We need the member that ties the two lower side tubes of a laser cutter's welded bed together. The side tubes are 150 mm high with 20 mm outside corners, and their facing sides stand 1590 mm apart. Take the side tubes' underside as zero. A 200 mm fume duct passes lengthwise with its lowest point at 160 mm. Scrap chutes leave 130 mm free on either side of the member's centreline. On two of the four, a 9.5 mm bulkhead is welded on top at the 150 mm level, its front face 30 mm behind the centreline.

When the carriage reverses, it pushes the bed sideways with 2.1 kN, 405 mm above the side tubes' mid-height. The rails up there should not sway visibly in the cut. We need 480 a year.

Stiffness decides this part, not strength. A 150 x 150 x 10 mm square tube in S235 matches the side tubes' height, so it lies flush with them and gives the bulkhead a flat top. At their rounded corners the weld has a gap to fill. It leaves 10 mm under the duct.

If one tube took the whole sideways push, each end would see 2.1 kN x 405 / 2 = 430 N m. The ends then turn by about 0.00003 rad, which is 0.012 mm at the rails. Four tubes share it.

The piece is sawn square to 1590 mm; nothing needs machining. Welding closes both ends, so a 6.8 mm hole in the underside, 200 mm from the middle, lets the hot air out while the last seam is closed.

CAD program (build123d, mm):

```python
"""Cross tube."""

import math
from build123d import *

UP = (0, 0, 1)
RIGHT = (1, 0, 0)
REAR = (0, 1, 0)
CUT = Mode.SUBTRACT
TRACK = 895  # side tubes, feet and Y rails lie on this line
TUBE_W = 200
TUBE_H = 150
TUBE_WALL = 10
BED_IN = TRACK - TUBE_W / 2


def pair(gap):
    return (-gap / 2, gap / 2)


def rods(points, way, d, length, mode=Mode.ADD):
    """Cylinders that start at the points and run along way."""
    with Locations(*[Plane(point, z_dir=way) for point in points]):
        Cylinder(d / 2, length, align=(Align.CENTER, Align.CENTER, Align.MIN), mode=mode)


def corner(before, at, after, radius):
    """Start, middle and end of the arc that rounds a corner."""
    a, b = (before - at).normalized(), (after - at).normalized()
    half = math.acos(a.dot(b)) / 2
    return at + a * (radius / math.tan(half)), at + (a + b).normalized() * (radius / math.sin(half) - radius), at + b * (radius / math.tan(half))


def outline(points):
    """A sketch through corners (u, v) or (u, v, radius)."""
    spots = [Vector(p[0], p[1]) for p in points]
    turns = [corner(spots[k - 1], spots[k], spots[(k + 1) % len(spots)], p[2]) if len(p) > 2 else (spots[k],) for k, p in enumerate(points)]
    edges = []
    for turn, following in zip(turns, turns[1:] + turns[:1]):
        if len(turn) == 3:
            edges.append(Edge.make_three_point_arc(*turn))
        if (following[0] - turn[-1]).length > 1e-6:
            edges.append(Edge.make_line(turn[-1], following[0]))
    return Face(Wire(edges))


def rectangle(us, vs, radius=0):
    return [(u, v, radius) if radius else (u, v) for u, v in ((us[0], vs[0]), (us[1], vs[0]), (us[1], vs[1]), (us[0], vs[1]))]


def prism(axis, span, *outlines, mode=Mode.ADD):
    """Extrudes outlines over a span of an axis. Their corners are (y, z) for x, (x, z) for y and (x, y) for z."""
    plane, way = {"x": (Plane.YZ, RIGHT), "y": (Plane.XZ, REAR), "z": (Plane.XY, UP)}[axis]
    extrude([Pos(Vector(way) * min(span)) * (plane * outline(points)) for points in outlines], amount=max(span) - min(span), dir=way, mode=mode)


def hollow(axis, span, us, vs, wall):
    """Rectangular tube with corners of twice its wall."""
    prism(axis, span, rectangle(us, vs, 2 * wall))
    prism(axis, span, rectangle((us[0] + wall, us[1] - wall), (vs[0] + wall, vs[1] - wall), wall), mode=CUT)


with BuildPart() as tube:
    hollow("x", pair(2 * BED_IN), pair(TUBE_H), (0, TUBE_H), TUBE_WALL)
    rods([(200, 0, 0)], UP, 6.8, 2 * TUBE_WALL, CUT)  # vent

result = tube.part
```
